- Three of these hold a boxed power supply upright against a sheet-metal panel: two under it, one on top. One shape must serve all three places.
- Datum: the corner where panel and supply's end meet; X away from the panel, Z away from the supply.
- Supply: 65 mm deep along X, 1.1 kg. At the two lower places its end has a 6-32 thread, 6 mm deep, at X 59.
- Panel: 2 mm sheet with 4.5 mm holes at Z 5 and 14, screwed from its far side.
- The mains plug comes within 12 mm of the lower screw's line, to one side.
- Load: 11 N of weight, acting 32 mm from the panel, plus knocks when the cord is pulled.
- Indoors, against a warm steel case.
- 150 a year.

The supply hangs out from the panel, so each bracket is a wedge: 22 mm high at the panel, where the bending is greatest, and 3 mm at the tip. Even if one bracket took all the weight, the root would see 11 × 32/(16 × 22²/6) = 0.3 MPa.

A lip 3 mm thick hooks 4 mm over the case's outer edge. That is enough for the top place, where there is no thread. Below, a 6-32 screw goes through a 4 mm seat into the case, its head sunk in a 7.5 mm counterbore. At 16 mm wide the bracket stays 4 mm clear of the mains plug.

Two M4 heat-set inserts face the panel.

It is filament-printed in PETG, lying on its side. The layers then run from the panel out along the wedge and round the lip, so neither bending nor a pull on the lip tries to split them.

The model, in CadQuery:

```python
"""Supply bracket. A wedge between the panel (X = 0) and an end of the supply (Z = 0), with a lip over the case's edge. The lower two are screwed to the case."""

import cadquery as cq

M4_INSERT = (5.6, 6)
INSERT_ROOM = 4
SUPPLY_SIZE = (65, 85, 175)
SUPPLY_HOLE_X = 59
WEDGE_H, WEDGE_W, WEDGE_TIP, WEDGE_LIP = 22, 16, 3, (3, 4)
WEDGE_SEAT = 4
WEDGE_INSERT_ZS = (5, 14)
WEDGE_HOLE, WEDGE_HEAD_ROOM = 4, 7.5

case, (lip_t, lip_h) = SUPPLY_SIZE[0], WEDGE_LIP
wedge = (
    cq.Workplane("XZ")
    .polyline([(0, 0), (case, 0), (case, -lip_h), (case + lip_t, -lip_h), (case + lip_t, WEDGE_TIP), (WEDGE_TIP, WEDGE_H), (0, WEDGE_H)])
    .close()
    .extrude(WEDGE_W / 2, both=True)
)
screw_hole = cq.Workplane("XY", origin=(SUPPLY_HOLE_X, 0, 0)).circle(WEDGE_HOLE / 2).extrude(WEDGE_H)
head_room = cq.Workplane("XY", origin=(SUPPLY_HOLE_X, 0, WEDGE_SEAT)).circle(WEDGE_HEAD_ROOM / 2).extrude(WEDGE_H)
insert_holes = (
    cq.Workplane("YZ")
    .pushPoints([(0, z) for z in WEDGE_INSERT_ZS])
    .circle(M4_INSERT[0] / 2)
    .extrude(M4_INSERT[1] + INSERT_ROOM)
)

result = wedge.cut(screw_hole).cut(head_room).cut(insert_holes)
```
